- Keeps rain out between a robot's payload deck and the upright sheet band that it closes.
- Deck: 292 × 594 mm with 20 mm corner radii, flat underneath for at least 20 mm from its edge.
- Band: 1.5 mm thick, its outside flush with the deck's edge. Its top stays 2.7 mm below the deck; six posts fix that gap, so the payload never rests on the seal.
- The posts are hexagons, 16 mm across flats, centred 130 mm from the deck's long middle line. Their corners reach 139.2 mm from it.
- The deck comes off for service and goes back on with the same seal.
- Sun at the edge, -10 to 40 °C.
- 150 a year.

The band's welded and rolled edge won't be perfectly level, so the seal has to follow it softly. Closed-cell EPDM foam, 4 mm thick, is squeezed to 2.7 mm: a third of its thickness, enough to take up an uneven edge without a permanent set that spoils it at the next opening.

The ring is 5.3 mm wide. It starts 0.2 mm inside the deck's edge, so it doesn't stand out past it, and ends 5.5 mm in. That covers the 1.5 mm band with several millimetres to spare on the inside, where the foam closes round it. A ring 2 mm wider would run into the posts, whose corners are 1.3 mm away. The foam's outer face shows as a thin line in the 2.7 mm gap, where the sun reaches it; EPDM stands that, and -10 to 40 °C.

It is laser cut in one piece from self-adhesive sheet, so there is no butt joint to leak, and no cutting die to pay for at 150 a year. It sticks to the deck and lifts off with it.

The model, in FreeCAD:

```python
"""Deck gasket, drawn unsqueezed under the deck. x and y start at the deck's middle, and z at the ground, 395 below the deck's underside."""

import FreeCAD as App
import Part
from FreeCAD import Vector

DECK, DECK_R, DECK_T, DECK_Z = (292, 594), 20, 15, 410
GASKET_T = 4


def rounded(width, height, radius):
    x, y = width / 2 - radius, height / 2 - radius
    corners = [(x, y, 0), (-x, y, 90), (-x, -y, 180), (x, -y, 270)]
    arcs = [Part.makeCircle(radius, Vector(cx, cy, 0), Vector(0, 0, 1), a, a + 90) for cx, cy, a in corners]
    edges = []
    for i, arc in enumerate(arcs):
        start = arcs[i - 1].valueAt(arcs[i - 1].LastParameter)
        end = arc.valueAt(arc.FirstParameter)
        edges += [Part.makeLine(start, end), arc]
    return Part.Face(Part.Wire(edges))


def deck_plan(inset=0.0):
    return rounded(DECK[0] - 2 * inset, DECK[1] - 2 * inset, DECK_R - inset)


outer = deck_plan(0.2).extrude(Vector(0, 0, GASKET_T))
inner = deck_plan(5.5).extrude(Vector(0, 0, GASKET_T))
gasket = outer.cut(inner).translated(Vector(0, 0, DECK_Z - DECK_T - GASKET_T))

result = gasket
Part.show(result)
```
